A boat's diesel tank needs its top closed by welding. From the middle of its front wall, the outer faces of the upright walls stand 336 mm apart at the front, 470 mm at 270 mm aft and 690 mm at the end, 1,090 mm aft, but the starboard corner is left out from 750 mm aft, where a wall's outer face runs 24 mm to starboard of the middle. One fitting, 66 mm across where it enters, hangs in from a ring 124 mm outside and 70 mm inside, which is welded on top at 665 mm aft and 185 mm to starboard and has through threads on a 104 mm circle. Fuel standing in the vent hose can press up with 4.5 kPa; salt air surrounds the tank, and the yearly need is 6.

The lid follows the walls, so what is left to choose is its thickness, its edge and its opening. I cut it from 4 mm 316 sheet, which welds to walls of the same steel.

The edge stands 3 mm outside the walls all round. That gives a ledge for a fillet weld from outside, the only side that can be reached once the tank is closed, and takes up small errors in the folded walls. The corners are rounded to 6 mm.

The only opening is 70 mm, the same as the ring's bore. The sheet therefore runs on under the ring's threads and closes them from below, so no fuel can climb past a screw, as long as the ring is also welded to the lid all round its bore: left open there, the joint would let fuel creep between the two to the threads. That weld is dressed flush, as the fitting has only 2 mm to spare all round.

The widest span is about 600 mm, beside the missing corner. As a simple strip under 4.5 kPa it sees a moment of 0.0045 x 600 x 600 / 8 = 203 N mm per mm, or 76 MPa. The walls at the ends help as well, so I add no stiffeners.

The model, in build123d:

```python
"""Tank lid, with its underside on z = 0. x runs aft, and the front wall's outer face lies at x = 880; y runs to starboard from the middle."""

from build123d import *

TANK_PLAN = [(880, 168), (1150, 235), (1970, 345)]
TANK_NOTCH = (1630, 20)
TANK_WALL = 4


def between(rows, z):
    (z0, *low), (z1, *high) = rows
    return [z, *(a + (b - a) * (z - z0) / (z1 - z0) for a, b in zip(low, high))]


TANK_HEAD = (1545, 185)
TANK_NECK = (70, 124)
TANK_FORE, TANK_KNEE, TANK_AFT = (x for x, _ in TANK_PLAN)


def tank_half(x):
    """Half the outer width at x."""
    return between(TANK_PLAN[:2] if x < TANK_KNEE else TANK_PLAN[1:], x)[1]


beyond = 3
holes = [([TANK_HEAD], TANK_NECK[0])]

fore, aft, notch, wall = TANK_FORE - beyond, TANK_AFT + beyond, TANK_NOTCH[0] + beyond, TANK_NOTCH[1] + TANK_WALL + 3
edge = lambda side, *xs: [(x, side * (tank_half(x) + 3)) for x in xs]
with BuildPart() as plate:
    with BuildSketch() as outline:
        Polygon(*edge(-1, fore, TANK_KNEE, aft), (aft, wall), (notch, wall), *edge(1, notch, TANK_KNEE, fore), align=None)
        fillet(outline.vertices(), 6)
        for places, d in holes:
            with Locations(places):
                Circle(d / 2, mode=Mode.SUBTRACT)
    extrude(amount=TANK_WALL)

result = plate.part
```
